Millimetres from mid-axle; x left, y rearward.
- Main plate of a 0.7 kg two-wheeled classroom robot, used indoors; 200 a year.
- Wheels: 65 diameter, inner faces at x ±45.5; axle 11.25 below the plate's underside.
- Gearboxes underneath, x ±20.7 to ±39.5. Each is clamped between two hanging tabs, 3 thick and 12 wide, at y 20.5. Nuts on the inner tabs rise 0.7 above the plate's underside.
- Discs of 25 diameter on the axle, x ±13.5 to ±16.
- M3 screws: posts (±34.5, -40) and (±43, 47.5); castors 24 x 30 about (0, -46) and 30 x 24 about (0, 45); motor driver 37 x 37 about (0, -44); sensors (±7, 10.5).
- Motor leads rise at (±27.4, 57) and are tied down at (±27.4, -15). Sensor plugs, 8 across, rise at (±34.5, -29.5).
- A screw at (0, -15) above is driven from below.
- Room: 170 x 170.

The plate is flat and full of holes, so I laser-cut it from 3 mm acrylic, with every hole in the same cut and no tooling.

It is a 140 mm disc with a waist of 85 mm, which leaves 3 mm beside each wheel. At the plate's level a wheel is 61 mm long, so bays of 74 mm leave 6.5 mm at each end. The bays' inside corners have 1.5 mm radii, because acrylic cracks from sharp ones.

Each gearbox's inner tab has a slot and its outer tab a notch in the plate's edge, both with 0.2 mm of play along the plate. The land between two tabs is 18.88 mm against the gearbox's 18.8 mm, so the motor screws clamp plate and gearbox together. Openings beside the inner tabs clear the upper nuts and let a spanner in.

The discs rise 1.25 mm into the plate and get cross-shaped openings. A 16 mm hole gives access to the screw above. Sensor plugs pass 9 mm holes, and paired slots take the cable ties. Seven spare M3 holes follow the front edge.

The model, in CadQuery:

```python
"""Lower deck. Its origin lies on the plate's underside, 11.25 above mid-axle; z is up."""

import math
import cadquery as cq

SIDES = (1, -1)  # left, right
M3_CLEAR = 3.4
TIE_W, TIE_T, TIE_SPAN, TIE_X, TIE_Y = 2.5, 1, 7, 27.4, -15
TIE_SLOT = (TIE_T + 1.5, TIE_W + 1)
CASE_T = 18.8
MOUNT_X = 20.5
CASE_OUTER_X = 39.5
CASE_INNER_X = CASE_OUTER_X - CASE_T
DISC_T = 2.5
DISC_X = 13.5
DECK_D = 140
DECK_T = 3
WAIST_X, WHEEL_BAY, EAR_R = CASE_OUTER_X + DECK_T, 74, 3
RING_R, RING_ANGLES = 65, (-41, -31, -22, 0, 22, 31, 41)  # spare holes along the front edge
FRONT_POSTS = [(s * 34.5, -40) for s in SIDES]
REAR_POSTS = [(s * 43, 47.5) for s in SIDES]
CABLE_HOLE_D, CABLE_HOLE_Y = 16, -16
LOWER_SENSOR_WAYS, LOWER_SENSOR_WAY_D = [(s * 34.5, -29.5) for s in SIDES], 9
LEAD_WAY_Y, LEAD_WAY_D = 57, 5
TAB_W = 12
TAB_PLAY = 0.2
RELIEF_R = 0.8
TAB_NIP = 0.04  # the deck between two tabs is this much wider a side than the gearbox, so the motor screws clamp both
NUT_ROOMS = [(5, 16), (10, 7)]  # beside each upper motor nut, for a spanner and for the nut's way onto its screw
CASTOR_Y = 45
FRONT_CASTOR_Y = -46
CASTOR_HOLES = (30, 24)
DRIVER_HOLES = 37
DRIVER_Y = -44
SENSOR_X = 7
SENSOR_Y = 10.5
SENSOR_POSTS = [(s * SENSOR_X, SENSOR_Y) for s in SIDES]


def polar(radius, degrees):
    return radius * math.cos(math.radians(degrees)), radius * math.sin(math.radians(degrees))


def corners(size, y=0):
    """The four points of a rectangular hole pattern."""
    return [(s * size[0] / 2, y + t * size[1] / 2) for t in (-1, 1) for s in SIDES]


FRONT_CASTOR_POSTS, REAR_CASTOR_POSTS = corners(CASTOR_HOLES[::-1], FRONT_CASTOR_Y), corners(CASTOR_HOLES, CASTOR_Y)
CASTOR_POSTS = FRONT_CASTOR_POSTS + REAR_CASTOR_POSTS
DRIVER_SCREWS = corners((DRIVER_HOLES, DRIVER_HOLES), DRIVER_Y)
TAB_XS = [s * x for s in SIDES for x in (CASE_OUTER_X + DECK_T / 2, CASE_INNER_X - DECK_T / 2)]


def blocks(points, length, width):
    """Deck-thick rectangular blocks, for cutting openings."""
    return cq.Workplane("XY").pushPoints(points).rect(length, width).extrude(DECK_T)


def make_lower_deck():
    deck = (
        cq.Workplane("XY")
        .circle(DECK_D / 2)
        .extrude(DECK_T)
        .cut(blocks([(s * (WAIST_X + DECK_D / 2), 0) for s in SIDES], DECK_D, WHEEL_BAY))
        .edges("|Z")
        .filter(lambda e: abs(e.Center().x) > WAIST_X + 1)
        .fillet(EAR_R)
        .edges("|Z")
        .filter(lambda e: abs(abs(e.Center().x) - WAIST_X) < 0.1)
        .fillet(1.5)  # acrylic cracks from sharp inside corners
    )

    for x in TAB_XS:  # a slot and a notch for each pair of tabs, relieved at the corners of the land between them
        away = math.copysign(1, x) * (1 if abs(x) > CASE_OUTER_X else -1)
        tab_x = x + away * (TAB_NIP + TAB_PLAY / 2)
        relief_x = tab_x - away * (DECK_T + TAB_PLAY - RELIEF_R) / 2
        reliefs = [(relief_x, MOUNT_X + s * (TAB_W + TAB_PLAY - RELIEF_R) / 2) for s in SIDES]
        deck = deck.cut(blocks([(tab_x, MOUNT_X)], DECK_T + TAB_PLAY, TAB_W + TAB_PLAY))
        deck = deck.cut(cq.Workplane("XY").pushPoints(reliefs).circle(RELIEF_R).extrude(DECK_T))

    rooms, more_rooms = [
        blocks([(s * (CASE_INNER_X - DECK_T - length / 2), MOUNT_X) for s in SIDES], length, width)
        for length, width in NUT_ROOMS
    ]
    deck = deck.cut(rooms.union(more_rooms).edges("|Z").fillet(1.2))

    disc_points = [(s * (DISC_X + DISC_T / 2), 0) for s in SIDES]
    crosses = blocks(disc_points, 7, 18).union(blocks(disc_points, 14, 8))  # for the slotted discs
    deck = deck.cut(crosses.edges("|Z").fillet(1.5))

    tie_points = [(s * TIE_X + t * TIE_SPAN / 2, TIE_Y) for s in SIDES for t in SIDES]
    deck = deck.cut(blocks(tie_points, *TIE_SLOT).edges("|Z").fillet(1))  # ties hold the motor leads down

    screws = FRONT_POSTS + REAR_POSTS + CASTOR_POSTS + SENSOR_POSTS + DRIVER_SCREWS
    screws += [polar(RING_R, a - 90) for a in RING_ANGLES]
    for points, diameter in (
        (LOWER_SENSOR_WAYS, LOWER_SENSOR_WAY_D),
        ([(0, CABLE_HOLE_Y)], CABLE_HOLE_D),
        ([(s * TIE_X, LEAD_WAY_Y) for s in SIDES], LEAD_WAY_D),
        (screws, M3_CLEAR),
    ):
        deck = deck.cut(cq.Workplane("XY").pushPoints(points).circle(diameter / 2).extrude(DECK_T))
    return deck


result = make_lower_deck()
```
